- Closes the drive case of a small toy robot from above and locates its shafts and motors.
- Datum: rear axle line at the mid-plane; x rearward, y sideways, z up.
- Chassis below, meeting at z 0: 25 mm wide, narrowing behind x 6 to 17.2 at the rear end, x -10.9 to 13.5, walls 1.2. At x -9.8 and 6 it has sockets Ø3.7, 0.8 deep, over Ø1.9 holes for 1.7 mm tapping screws.
- Two stub axles at x 0: Ø1.5, and Ø2 beyond y ±10.2. One gear pin, Ø1.2 x 22, at x -5.4.
- Gears: Ø8.1 at x -5.4, y ±4.1 to 6.1; Ø7.6 at x 0, y ±8.2 to 10. With hubs and pinions, up to Ø4.4, they reach from y ±1.85 to 10.15.
- Two motors Ø6 x 12 at y ±5.1, z 5.4, from x -1.8 rearward, with Ø3.8 worms in front. Their Ø0.5 leads leave forward at y ±9.5. A foam pad 4 x 4 x 1.5, stuck under the roof at x 5.6, presses on each motor.
- The body rests above z 10.7.
- Worst load: 100 N upward on one wheel at y 17.6.
- 200,000 a year.

The shafts and motors have to drop in from one side, so the cover parts from the chassis on the axle line and holds the upper half of each bearing. It is moulded in ABS with 1.2 mm walls; the front wall and the roof are 1.1 mm. The front boss stands 0.7 mm out of the front wall. Inside, the bosses widen upward by 0.5°, so that the core draws. Outside, that would be an undercut of 0.08 mm for the other mould half, so there the front boss leans back by 0.6°, like the wall.

The bearings are 1.6 on the 1.5 mm axle and 2.1 on the 2 mm part. A 100 N wheel load levers about 160 N into the outer bearing; over 2 x 2.2 mm that is 36 MPa, close to what ABS bears, so it needs a test. The 3.4 mm middle wall is slotted from outside to avoid a sink mark.

Ribs hold the motors in 6.05 mm seats, with stops at both ends. Slots in the front wall, open at the rim, take the leads, and a fence stands between them and the worm. Slots and fence alone wouldn't hold the leads up once the toy is upright: the fence ends only 0.3 mm below the worm's top, and the axle gear turns right under them. So each pair is tacked to the roof with a drop of hot-melt glue at x -7 and another at x 0, before the gears go in, as they cover both spots. A drop may hang 3 mm below the roof, which leaves 2.6 mm over the axle gear. Two bosses with 1.35 mm pilots end in spigots that enter the chassis' sockets and align the bearing halves.

The model, in CadQuery:

```python
"""Gear cover. The brief's datum, the rear axle line at the mid-plane, lies at x = 24, z = 8 here."""

import math
import cadquery as cq

RIB_DRAFT = 0.6
SHUT_OFF = 3
RIB_T = 1.1
FIT = 0.1
LEAD_IN = 0.3
PILOT_D = 1.35
BOSS_D = 3.6
SPIGOT_L = 0.8
REAR_X = 24
REAR_D = 16
AXLE_Z = REAR_D / 2
PIN_WIRE_D = 1.5
AXLE_D = 2
AXLE_BORE = AXLE_D + FIT
INNER_BORE = PIN_WIRE_D + FIT
MODULE = 0.3
AXLE_TEETH = 24
PINION_TEETH = 12
WORM_WHEEL_TEETH = 25
WORM_D = 3.3
MESH_PLAY = 0.02
GEAR_PIN_D, GEAR_PIN_L = 1.2, 22  # ISO 2338
MOTOR_D = 6
MOTOR_L = 12
MOTOR_X = 22.2
MOTOR_Y = 5.1
GEAR_X = REAR_X - MODULE * (AXLE_TEETH + PINION_TEETH) / 2 - MESH_PLAY
MOTOR_Z = AXLE_Z + (MODULE * WORM_WHEEL_TEETH + WORM_D) / 2 + MESH_PLAY
MOTOR_SEAT_D = 6.05
TRAY_Y = 12.5
TRAY_FRONT = -17
TRAY_REAR = 37.5
TRAY_PLAN = ((TRAY_FRONT, -TRAY_Y, 3), (30, -TRAY_Y, 4), (TRAY_REAR, -8.6, 2.5), (TRAY_REAR, 8.6, 2.5), (30, TRAY_Y, 4), (TRAY_FRONT, TRAY_Y, 3))
TRAY_WALL = 1.2
CASE_X, CASE_TOP, CASE_ROOF_T, MIDDLE_Y, BEARING_Y = 13.1, 18.5, 1.1, 1.7, 10.3
CASE_SCREWS, SADDLES_X = ((14.2, 0), (30, 0)), (26.6, 32.7)
LEADS_Y, LEADS_W, LEADS_Z, FENCE_L, FENCE_H = 9.5, 1.3, 16.3, 7, 2.4  # the motors' leads run forward under the cover's roof, and are tacked to it with glue
MIDDLE_X, MIDDLE_L = (CASE_SCREWS[0][0] + CASE_SCREWS[1][0]) / 2, CASE_SCREWS[1][0] - CASE_SCREWS[0][0]
COLLAR_W = 2 * MOTOR_Y + MOTOR_D + 1.9
WIRE_D = 0.5
SIDES = (-1, 1)
UP = (0, 0, 1)
BACKWARD = (1, 0, 0)


def outline(corners):
    """A closed wire through the corners; the third number rounds its corner."""
    wire = cq.Wire.makePolygon([cq.Vector(x, y, 0) for x, y, _ in corners], close=True)
    for x, y, radius in corners:
        corner = min(wire.Vertices(), key=lambda v: math.dist(v.toTuple(), (x, y, 0)))
        wire = wire.fillet2D(radius, [corner])
    return wire


def brick(x, y, z):
    """A box between two values on each axis."""
    return cq.Solid.makeBox(*(abs(b - a) for a, b in (x, y, z)), cq.Vector(min(x), min(y), min(z)))


def rod(start, way, d, length, draft=0):
    """A round pin that is d across at its start, and narrows from there by the draft."""
    start, way = cq.Vector(*start), cq.Vector(*way)
    if draft:
        return cq.Solid.makeCone(d / 2, d / 2 - length * math.tan(math.radians(draft)), length, start, way)
    return cq.Solid.makeCylinder(d / 2, length, start, way)


def post(at, d, y0, y1):
    """A round pin across the body at (x, z)."""
    return rod((at[0], y0, at[1]), (0, y1 - y0, 0), d, abs(y1 - y0))


def rib(at, length, thick, height, draft=RIB_DRAFT):
    """A rib with draft, length along x and thick along y, whose free edge is centred on the point; it widens to its root."""
    grow = 2 * abs(height) * math.tan(math.radians(draft))
    return (
        cq.Workplane("XY", origin=at)
        .rect(length, thick)
        .workplane(offset=height)
        .rect(length + grow, thick + grow)
        .loft()
    )


def behind(x):
    """The space behind a front plane that passes x at the axle's height, and leans back by the draft."""
    lean = math.tan(math.radians(RIB_DRAFT))
    low, high = 0, 30
    return (
        cq.Workplane("XZ")
        .polyline([(x + (low - AXLE_Z) * lean, low), (50, low), (50, high), (x + (high - AXLE_Z) * lean, high)])
        .close()
        .extrude(20, both=True)
    )


def walls(z0, z1, inset=0):
    """The chassis' plan from the axle's height z0 to z1: the outside, or the room so far inside it, each with its draft."""
    plan = outline(TRAY_PLAN)
    if inset:
        plan = plan.offset2D(-inset, "intersection")[0]
    solid = cq.Solid.extrudeLinear(plan, [], cq.Vector(0, 0, z1 - z0), RIB_DRAFT)
    return cq.Workplane(obj=solid).translate((0, 0, z0))


def axle_seats(y):
    """The bores of the two axles' inner and outer bearings, out to y."""
    return [post((REAR_X, AXLE_Z), INNER_BORE, -MOTOR_Y, MOTOR_Y), *(post((REAR_X, AXLE_Z), AXLE_BORE, side * MOTOR_Y, side * y) for side in SIDES)]


def seats():
    """Half of each bearing and of each motor's seat lies in the chassis, and half in the gear cover."""
    return [*axle_seats(15), post((GEAR_X, AXLE_Z), GEAR_PIN_D + 0.04, -GEAR_PIN_L / 2 - 0.2, GEAR_PIN_L / 2 + 0.2),
            *(rod((MOTOR_X - FIT, side * MOTOR_Y, MOTOR_Z), BACKWARD, MOTOR_SEAT_D, MOTOR_L + 2 * FIT) for side in SIDES)]


def bearing_walls(height):
    """The middle wall and the two side pads that carry the shafts, from the axle's height up."""
    middle = (GEAR_X + REAR_X) / 2
    places = ((MIDDLE_X, 0, MIDDLE_L, 2 * MIDDLE_Y), *((middle, side * (BEARING_Y + 0.7), 9, 1.4) for side in SIDES))
    return [rib((x, y, AXLE_Z), length, thick, height) for x, y, length, thick in places]


def middle_slot():
    """The middle wall is cored from outside, to a floor over the bearings."""
    floor = (MIDDLE_X, 0, AXLE_Z + INNER_BORE / 2 + RIB_T)
    return rib(floor, MIDDLE_L - BOSS_D - 2 * TRAY_WALL, 2 * (MIDDLE_Y - RIB_T), 10)


def saddles(root, span):
    """Ribs from that height to the motors: a narrow one at the front of each, and half of a collar across both."""
    places = ((SADDLES_X[1], 0, span, FIT / 2), *((SADDLES_X[0], side * MOTOR_Y, 4, 1.5) for side in SIDES))
    return [rib((x, y, MOTOR_Z + off), RIB_T, width, root - MOTOR_Z - off) for x, y, width, off in places]


def lead_slots():
    """The motors' leads are laid into these slots of the cover's front wall, which are open at the rim."""
    return [rib((CASE_X + RIB_T / 2, side * LEADS_Y, LEADS_Z + WIRE_D), RIB_T + 1, LEADS_W, -LEADS_Z, SHUT_OFF) for side in SIDES]


roof = CASE_TOP - CASE_ROOF_T
room = walls(AXLE_Z, roof, TRAY_WALL).intersect(behind(CASE_X + RIB_T))
part = (
    walls(AXLE_Z, CASE_TOP)
    .intersect(behind(CASE_X))
    .faces(">Z")
    .edges()
    .fillet(1.3)
    .cut(room)
)
added = bearing_walls(roof - AXLE_Z)

# Inside, the bosses widen upward, so that the core draws; outside the front wall, the front one narrows upward for the other mould half
boss_l, wall_x = CASE_TOP - AXLE_Z - 1, CASE_X + RIB_T / 2
added += [rod((*at, AXLE_Z), UP, BOSS_D, boss_l, -0.5).intersect(brick((wall_x, TRAY_REAR), (-5, 5), (0, CASE_TOP))) for at in CASE_SCREWS]
added.append(
    cq.Workplane("XY", origin=(0, 0, AXLE_Z))
    .pushPoints(CASE_SCREWS)
    .circle(BOSS_D / 2)
    .extrude(-SPIGOT_L)
    .faces("<Z")
    .edges()
    .chamfer(LEAD_IN)
)
added.append(rod((*CASE_SCREWS[0], AXLE_Z), UP, BOSS_D, boss_l, RIB_DRAFT).intersect(brick((0, wall_x), (-5, 5), (0, CASE_TOP))))
added += saddles(roof, COLLAR_W - 2.8)
added.append(rib((SADDLES_X[1] - 1, 0, MOTOR_Z + FIT / 2), 2, 2 * MIDDLE_Y - FIT, roof - MOTOR_Z - FIT / 2))  # joins the rear boss to the collar
for side in SIDES:  # the stops at both ends of the motor, and the fence that keeps its leads off the worm
    added.append(rib((MOTOR_X - FIT - RIB_T / 2, side * MOTOR_Y, MOTOR_Z + 2.2), RIB_T, 3, roof - MOTOR_Z - 2.2))
    added.append(brick((MOTOR_X + MOTOR_L + FIT, TRAY_REAR - 0.8), (side * (MOTOR_Y - 2.8), side * (MOTOR_Y - 1.6)), (MOTOR_Z + 0.5, roof)))
    added.append(rib((CASE_X + FENCE_L / 2 + 0.6, side * (LEADS_Y - (LEADS_W + RIB_T) / 2 - LEAD_IN), roof - FENCE_H), FENCE_L, RIB_T, FENCE_H))
for piece in added:
    part = part.union(piece)

pilots = [rod((*at, 0), UP, PILOT_D, roof - 1) for at in CASE_SCREWS]
for tool in [*seats(), *lead_slots(), middle_slot(), *pilots]:
    part = part.cut(tool)

result = part
```
